The job is dead weight: a short arm with a wheel presses on a wafer cassette, and the wheel must give at least 7.5 N when the unit is upright. When the unit tilts out by 88°, gravity pulls along the arm from pivot to wheel, and the weight must then hold the arm against its upper stop, clear of the cassette.

Datum: the wheel's axis at the arm's outer face. The pivot is 22.5 mm in front of it. At the upper stop the arm stands 6° above level. M4 threads lie on the arm's line at -22.5, 0 and +22.5, for screws 45 long that may enter 9. Arm and wheel add about 0.1 kg.

There is 50 mm of room outward and 60 in every direction along the arm's face. Operators touch it. Vacuum; keep it cheap; 300 a year.

There is ample room, so the mass can be aluminium: cheap to mill, and the nickel plating stands handling. A denser metal would only save space that nobody needs.

A block 89 by 89 by 41 weighs 0.86 kg, or 8.5 N. It is centred on the wheel fore and aft, so nearly all of that reaches the cassette.

Its centre lies 8.5 below the wheel's axis. Tilted out, the upper stop puts the wheel 22.5 × sin 6° = 2.4 to the wrong side of the pivot, and the missing 2° costs 0.8 more. The offset still leaves about 5 of lever that lifts the arm and keeps it lifted.

Three 4.5 holes take the M4 screws. Counterbores 8.5 wide and 5 deep leave 36 of metal, so the 45 long screws enter the arm by 9. Corners of radius 8 and rims of 1.5 are kind to hands.

The part in FreeCAD (millimetres):

```python
"""Weight. Origin on the middle screw, at the face toward the arm."""

import FreeCAD as App
import Part
from FreeCAD import Vector

CLAMP_D = 9.525
CLEAR = {3: 3.4, 4: 4.5, 5: 5.5, 6: 6.6, CLAMP_D: 10.3}
ARM_STEP = 22.5
WEIGHT_SIDE, WEIGHT_T, WEIGHT_R, WEIGHT_EDGE, WEIGHT_SAG = 89, 41, 8, 1.5, 8.5
WEIGHT_COUNTERBORE = (8.5, 5)

corner = Vector(-WEIGHT_SIDE / 2, -WEIGHT_SIDE / 2 - WEIGHT_SAG, 0)
weight = Part.makeBox(WEIGHT_SIDE, WEIGHT_SIDE, WEIGHT_T, corner)
weight = weight.makeFillet(WEIGHT_R, [e for e in weight.Edges if e.BoundBox.ZLength > 1])
weight = weight.makeFillet(WEIGHT_EDGE, [e for e in weight.Edges if e.BoundBox.ZLength < 1])

holes = []
for x in (-ARM_STEP, 0, ARM_STEP):
    holes.append(Part.makeCylinder(CLEAR[4] / 2, WEIGHT_T, Vector(x, 0, 0)))
    holes.append(Part.makeCylinder(WEIGHT_COUNTERBORE[0] / 2, WEIGHT_COUNTERBORE[1],
                                   Vector(x, 0, WEIGHT_T - WEIGHT_COUNTERBORE[1])))
weight = weight.cut(holes).removeSplitter()

result = weight
Part.show(result)
```
